A drone of 150 kg lands on two skids, often on rock or concrete. Each skid end needs a foot that protects the tube and grips the ground.

- The skid is a straight carbon tube, 30 mm outside and 940 mm long.
- Leg fittings clasp it 175 mm each side of its middle. They end 203 mm from the middle and reach 22 mm below the tube's axis; on level ground they mustn't touch.
- Each foot carries about 370 N at rest and 1.1 kN in a hard landing.
- Sun, rain, cold down to -10 °C. Three of the four legs also drain spilt petrol, which comes out beside the skids about 110 mm above the ground.
- Feet wear, and should be cheap to replace.

Yearly need: 160.

A plain length of rubber tube does nearly all of this. EPDM stands sun, rain and frost, and a round profile can be sawn to length without a mould, which suits a wearing part. Petrol swells it, but nitrile rubber, which stands petrol, cracks in the sun. A foot wetted by a spill is to be wiped dry, and replaced if it stays swollen or comes loose.

The outside is 48 mm, so the skid's axis stands 24 mm above the ground and the leg fittings clear it by 2 mm before rubber and tube give. Whether they stay clear at rest is to be tested; a hard landing may bring them down. Wear uses up the same 2 mm, so a foot may lose only what the give at rest leaves of it, and is then to be replaced; the same test is to show how much that is. The wall of 8.8 mm also cushions the tube on stones. The bore is 30.4 mm: the sleeve slides on over wet glue, which then fills the 0.2 mm left all round.

At 210 mm long, with its end flush with the skid's, the sleeve stops 57 mm short of the leg fitting. The length spreads the load; at rest it is under 2 N for each millimetre. Being round, it has no right way up and can be glued on at any angle.

The model, in CadQuery:

```python
"""Skid sleeve, with z from the skid's end toward its middle."""

import cadquery as cq

SKID_D = 30
FOOT_D, FOOT_L, FOOT_BORE = 48, 210, SKID_D + 0.4


def make_skid_sleeve():
    return cq.Workplane("XY").circle(FOOT_D / 2).circle(FOOT_BORE / 2).extrude(FOOT_L)


result = make_skid_sleeve()
```
